Rear plain bearing for the hollow spindle of a forging manipulator.

- Spindle: ground steel, 349.8 diameter, 16 rpm, sliding 25 mm each way.
- Housing: steel cover, bore 379.5 and 70 deep. A lip of 370 bore stops the bush at the gear-room end.
- An oil gallery meets the bush from above, 35 from either end.
- A lip seal stands directly behind the bush. Oil must not build up against it; it may run back under the 370 lip.
- Load: up to 10 kN, up or down, since the head and bar overhang the front bearing.
- Gear oil, always supplied while running.
- 6 pieces a year.

The load is light: groove and chamfers leave 56 of the length, and 10 kN on 350 x 56 is 0.5 MPa, at 0.3 m/s. Phosphor bronze runs easily there, and spun tube comes close to the size, so the bush is sawn to length and ground on its fits.

Its outside is 379.6 for a 0.1 press fit, and its bore 350.1. Pressing it in closes the bore by about 0.09, which leaves 0.2 mm of running play. Chamfers of 1 mm lead it into the cover and the spindle into it.

A 3 mm hole at the top takes oil from the gallery into a groove 12 wide and about 2 deep, round the middle of the bore. As the load can point up or down, a full ring suits better than a pocket on one side.

At the bottom a 6 mm hole runs from end to end at radius 182. It returns oil from the seal's side. Its outer edge lies at radius 185, the same as the stop lip's bore, so it stays open.

The part in FreeCAD (millimetres):

```python
"""Rear bush. z runs along its axis from the seal's end, and y is up: oil enters at the top and drains at the bottom."""

import FreeCAD as App
import Part
from FreeCAD import Vector

BIG_TIGHT = 0.1
EDGE = 1
HONED = 0.1
SPINDLE_D = 350
TAIL_BUSH_D = 379.5
TAIL_BUSH_L = 70
OIL_WAY = 6
JET = 3
TAIL_DRAIN_R = 182
OIL_GROOVE_W = 12
OIL_GROOVE_H = 2


def band(bore, d, start, length, edge):
    """Half section of a ring with its four corners chamfered."""
    r1, r2 = bore / 2, d / 2
    z1, z2 = start, start + length
    corners = [
        (r1 + edge, z1), (r2 - edge, z1),
        (r2, z1 + edge), (r2, z2 - edge),
        (r2 - edge, z2), (r1 + edge, z2),
        (r1, z2 - edge), (r1, z1 + edge),
    ]
    points = [Vector(r, 0, z) for r, z in corners]
    return Part.Face(Part.makePolygon(points + points[:1]))


bush = band(SPINDLE_D + HONED, TAIL_BUSH_D + BIG_TIGHT, 0, TAIL_BUSH_L, EDGE).revolve(
    Vector(0, 0, 0), Vector(0, 0, 1), 360)

groove = Part.makeCylinder(SPINDLE_D / 2 + OIL_GROOVE_H, OIL_GROOVE_W,
                           Vector(0, 0, (TAIL_BUSH_L - OIL_GROOVE_W) / 2))
jet = Part.makeCylinder(JET / 2, TAIL_BUSH_D - SPINDLE_D,
                        Vector(0, SPINDLE_D / 2, TAIL_BUSH_L / 2), Vector(0, 1, 0))
drain = Part.makeCylinder(OIL_WAY / 2, TAIL_BUSH_L + 2, Vector(0, -TAIL_DRAIN_R, -1))

bush = bush.cut(groove).cut(jet).cut(drain)

result = bush
Part.show(result)
```
